Where the signal cable leaves a servo motor's encoder cover, this outlet guides it forwards along the body, seals it and takes a pull of 100 N. Seen on its seat, with x up and y forwards from the outlet's front edge, M2 x 8 screws go in at (-13, -16.6), (13, -16.6), (11, -6.5) and (-17.8, -4.5) mm, and six leads come out of a 9 mm hole at (-3, -14); the flat seat is 31 mm high and ends 22.5 mm behind the front edge, with a small pad under the last screw. The 5.4 mm cable runs at x = -9.8, 5.8 mm above the seat, to pass below another outlet that starts 1 mm ahead; it has a rubber grommet 4 mm long for a 7.4 mm seat and a crimped ferrule 7 mm across and 3 mm long. A 1 mm rubber gasket lies underneath; 20,000 are needed a year.

The shape is a small hollow roof with a sideways cable hole. It is moulded in PBT-GF30, with one slide for the grommet's seat, and stands 10.8 mm high on 1.6 mm walls.

The cable's pull should not reach the grommet. Behind its seat a wall, 0.94 mm thick above the cable and 0.76 mm below it, has a 5.8 mm hole, and the ferrule bears on this from inside. At 100 N the wall shears with at most 100 / (π x 7 x 0.76) = 6 MPa; a pull test should confirm it.

Two screws sit on tabs 2.6 mm thick. The third falls under the roof, so its head is sunk in a well. The fourth can't stand beneath the cable, so a foot reaches out below that corner.

Collars 0.8 mm high round the screws stop the gasket at 20% of squeeze.

The model, in CadQuery:

```python
"""Encoder outlet: x up, y forwards from its front edge, z outwards from its underside, which lies 0.8 above the cover's seat."""

import cadquery as cq

M2_HOLE = 2.4
OUTLET_WALL = 1.6
OUTLET_DRAFT = 1.5
GASKET_GAP = 0.8
GROMMET_L = 4
RIDGE_R, OUTLET_R, OUTLET_BLEND = 5, 1.2, 0.6
SIGNAL = dict(w=30.6, l=20.4, h=10.8, shoulder=8.8, ridge=21, block=(0, 13.8), tab=2.6,
              screws=[(-13, -16.6), (13, -16.6), (11, -6.5), (-17.8, -4.5)],
              cable=5.4, cable_x=-9.8, cable_h=5, grommet=7.4)
WELL_D, WELL_FLOOR, FOOT_W = 4.6, 3.6, 5.4  # the fourth screw stands in a foot under the cable's corner
STOP_D = 4


def rounded(width, length, radius):
    return cq.Sketch().rect(width, length).vertices().fillet(radius)


def outlet_roof(o, wall=0):
    """The gabled section, drawn out along the outlet; the rear edge is bevelled."""
    w, ridge, h, shoulder = o["w"] / 2 + 1, o["ridge"] / 2 - wall / 3, o["h"] - wall, o["shoulder"] - 1.2 * wall
    drop = (h - shoulder) / (w - 1 - ridge)
    gable = (
        cq.Sketch()
        .polygon([(-w, 0), (w, 0), (w, shoulder - drop), (ridge, h), (-ridge, h), (-w, shoulder - drop), (-w, 0)])
        .vertices(">Y")
        .fillet(RIDGE_R - wall)
    )
    rear = 1.2 * wall - o["l"]
    bevel = (
        cq.Workplane("YZ")
        .polyline([(rear - 1, o["tab"] - 1), (rear + 5, h + 2.5), (rear - 1, h + 2.5)])
        .close()
        .extrude(o["w"], both=True)
    )
    return cq.Workplane("XZ", origin=(0, 1, 0)).placeSketch(gable).extrude(o["l"] + 2).cut(bevel)


def outlet_cross(o, wall=0):
    """The plan above the screw tabs: a block across and a tongue along."""
    front, rear = -o["block"][0] - wall, -o["block"][1] + wall
    end = 0.1 - o["l"] + wall
    block, tongue = o["w"] / 2 - 0.1 - wall, o["ridge"] / 2 - wall
    return (
        cq.Sketch()
        .polygon([(-block, front), (-block, rear), (-tongue, rear), (-tongue, end), (tongue, end),
                  (tongue, rear), (block, rear), (block, front), (-block, front)])
        .vertices()
        .fillet(0.6 if wall else OUTLET_R)
    )


def outlet_room(o):
    """The hollow for the leads, open towards the motor."""
    room = (
        cq.Workplane("XY")
        .placeSketch(outlet_cross(o, OUTLET_WALL))
        .extrude(o["h"], taper=OUTLET_DRAFT)
        .intersect(outlet_roof(o, OUTLET_WALL))
    )
    # walls round the grommet and the sunk screw
    grommet_wall = (
        cq.Workplane("XY", origin=(o["cable_x"] - 2, 0, o["h"]))
        .placeSketch(rounded(o["grommet"] + 6.6, 2 * (GROMMET_L + 1), 1))
        .extrude(-o["h"], taper=OUTLET_DRAFT)
    )
    x, y = o["screws"][2]
    well_wall = (
        cq.Workplane("XY", origin=(x + 2, y + 2, o["h"]))
        .placeSketch(rounded(WELL_D + 7, WELL_D + 7, 3.6))
        .extrude(-o["h"], taper=OUTLET_DRAFT)
    )
    return room.cut(grommet_wall).cut(well_wall)


def cable_way(o):
    """The grommet's seat and the cable's hole behind it."""
    seat = (
        cq.Workplane("XZ", origin=(o["cable_x"], 0, o["cable_h"]))
        .circle(o["grommet"] / 2)
        .extrude(GROMMET_L, taper=0.6)
    )
    hole = (
        cq.Workplane("XZ", origin=(o["cable_x"], -GROMMET_L, o["cable_h"]))
        .circle(o["cable"] / 2 + 0.2)
        .extrude(2.5, taper=0.6)
    )
    return seat.union(hole)


def outlet_shell(o):
    shell = (
        cq.Workplane("XY")
        .placeSketch(outlet_cross(o))
        .extrude(o["h"] + 3, taper=OUTLET_DRAFT)
        .intersect(outlet_roof(o))
    )
    shell = (
        shell.faces()
        .filter(lambda f: abs(f.normalAt().z) < 0.1)
        .edges()
        .filter(lambda e: e.BoundingBox().zmin > 1)
        .fillet(OUTLET_BLEND)
    )
    plan = (
        cq.Workplane("XY", origin=(0, -o["l"] / 2, 0))
        .placeSketch(rounded(o["w"], o["l"], 2.5))
        .extrude(o["tab"], taper=OUTLET_DRAFT)
    )
    x, y = o["screws"][3]
    foot = (
        cq.Workplane("XY", origin=(x + FOOT_W / 4, y, 0))
        .slot2D(1.5 * FOOT_W, FOOT_W)
        .extrude(o["tab"], taper=OUTLET_DRAFT)
    )
    holes = cq.Workplane("XY").pushPoints(o["screws"]).circle(M2_HOLE / 2).extrude(WELL_FLOOR, taper=-1)
    well = (
        cq.Workplane("XY", origin=(0, 0, WELL_FLOOR))
        .pushPoints([o["screws"][2]])
        .circle(WELL_D / 2)
        .extrude(o["h"], taper=-1)
    )
    return shell.union(plan).union(foot).cut(holes).cut(well)


o = SIGNAL

stops = (
    cq.Workplane("XY", origin=(0, 0, -GASKET_GAP))
    .pushPoints(o["screws"])
    .circle(STOP_D / 2)
    .circle(M2_HOLE / 2)
    .extrude(GASKET_GAP)
)

result = outlet_shell(o).cut(outlet_room(o)).cut(cable_way(o)).union(stops)
```
